- One of a pair of links between a robot's knee crank and the lower pin of its shin.
- Pins 113 mm apart.
- Crank end: the pin turns in a pressed-in plastic bush, 8 mm outside, 3 mm long under its flange.
- Shin end: the pin is fixed to the link by a 4.45 mm spigot, 2.2 mm long, with a shoulder and an M3 thread.
- The pair stands 14.3 mm apart, and both links must move as one.
- With the leg fully folded, a servo case in the same layer reaches 17 mm across the pins' line, about 42 mm from the crank end. The other side is free.
- Load: up to 340 N along the pins' line, if the knee servo stalls with the leg fully folded, plus side loads from a dragging foot.
- Quantity: 60 a year.

The servo case blocks the straight path, so the link bows 28 mm to the free side. At 42 mm from the crank end its inner edge is then about 21 mm off the pins' line, against the 17 mm that the case takes.

With 340 N, the bow gives 340 × 28 / 60.5 = 157 MPa in a section 11 mm wide and 3 mm thick, and the direct load adds 10 MPa. That is about 60% of the yield of 6061-T6. The rest is reserve for side loads, which I can't put a figure on yet.

It is laser-cut from 3 mm 6061 plate, as thick as the bush is long and deeper than the spigot. The bush hole is reamed to 8 mm and the spigot's seat to 4.5 mm. The shin pin clamps the pair at one end only, so a 2.7 mm hole near the bush takes a screw for a cross tie.

The part in FreeCAD (millimetres):

```python
"""Lower link."""

import math
import FreeCAD as App
import Part
from FreeCAD import Vector

PLATE = 3  # the link's thickness
CLEAR = {2: 2.2, 2.5: 2.7, 3: 3.2, 4: 4.3, 5: 5.3}  # clearance holes by thread
BUSH_D = 8
SPIGOT_SEAT = 4.5
BOSS_R = 7.5
NECK_R = 6  # fillets between the bar and its bosses
LOWER_LINK, LOWER_LINK_BOW, LINK_W = 113, 28, 11
LOWER_TIE_AT = 0.11  # along the link's arc


def polar(r, angle, about=Vector(0, 0, 0)):
    a = math.radians(angle)
    return about + Vector(r * math.cos(a), r * math.sin(a), 0)


def bow_arc(length, bow):
    """Radius, half angle and centre of the arc from (0, 0) to (length, 0) that hangs down by bow."""
    r = (length * length / 4 + bow * bow) / (2 * bow)
    half = math.degrees(math.asin(length / 2 / r))
    return r, half, Vector(length / 2, r - bow, 0)


def on_bow(length, bow, share):
    """A point on the arc from (0, 0) to (length, 0) that hangs down by bow."""
    r, half, centre = bow_arc(length, bow)
    return polar(r, -90 + half * (2 * share - 1), centre)


LOWER_TIE = on_bow(LOWER_LINK, LOWER_LINK_BOW, LOWER_TIE_AT)


def toward(start, direction, distance):
    """The point at a distance from start along a direction."""
    return start + direction * (distance / direction.Length)


def bowed_link(length, bow, width):
    """A curved bar with a round boss at each end."""
    r, half, centre = bow_arc(length, bow)

    def opposite(p):
        return Vector(length - p.x, p.y, 0)

    def long_side(side):
        """The edges along one side of the bar, from left to right, and their start."""
        side_r = r + side * width / 2
        d = side_r + side * NECK_R
        # the neck's centre lies NECK_R off both the boss and the bar
        turn = math.degrees(math.acos((r * r + d * d - (BOSS_R + NECK_R) ** 2) / (2 * r * d)))
        neck = polar(d, -90 - half + turn, centre)
        on_boss = toward(Vector(0, 0, 0), neck, BOSS_R)
        on_bar = toward(centre, neck - centre, side_r)
        middle = toward(neck, (on_boss - neck) + (on_bar - neck), NECK_R)
        edges = [
            Part.Arc(on_boss, middle, on_bar).toShape(),
            Part.Arc(on_bar, polar(side_r, -90, centre), opposite(on_bar)).toShape(),
            Part.Arc(opposite(on_bar), opposite(middle), opposite(on_boss)).toShape(),
        ]
        return edges, on_boss

    outer, a = long_side(1)
    inner, b = long_side(-1)
    tip = polar(BOSS_R, 180 - half)
    left_end = Part.Arc(b, tip, a).toShape()
    right_end = Part.Arc(opposite(a), opposite(tip), opposite(b)).toShape()
    return Part.Face(Part.Wire(outer + [right_end] + inner[::-1] + [left_end]))


def drill(shape, points, d):
    for p in points:
        shape = shape.cut(Part.makeCylinder(d / 2, PLATE + 2, Vector(p.x, p.y, -1)))
    return shape


link = bowed_link(LOWER_LINK, LOWER_LINK_BOW, LINK_W).extrude(Vector(0, 0, PLATE))
link = drill(link, [Vector(0, 0, 0)], BUSH_D)
link = drill(link, [Vector(LOWER_LINK, 0, 0)], SPIGOT_SEAT)
link = drill(link, [LOWER_TIE], CLEAR[2.5])

result = link
Part.show(result)
```
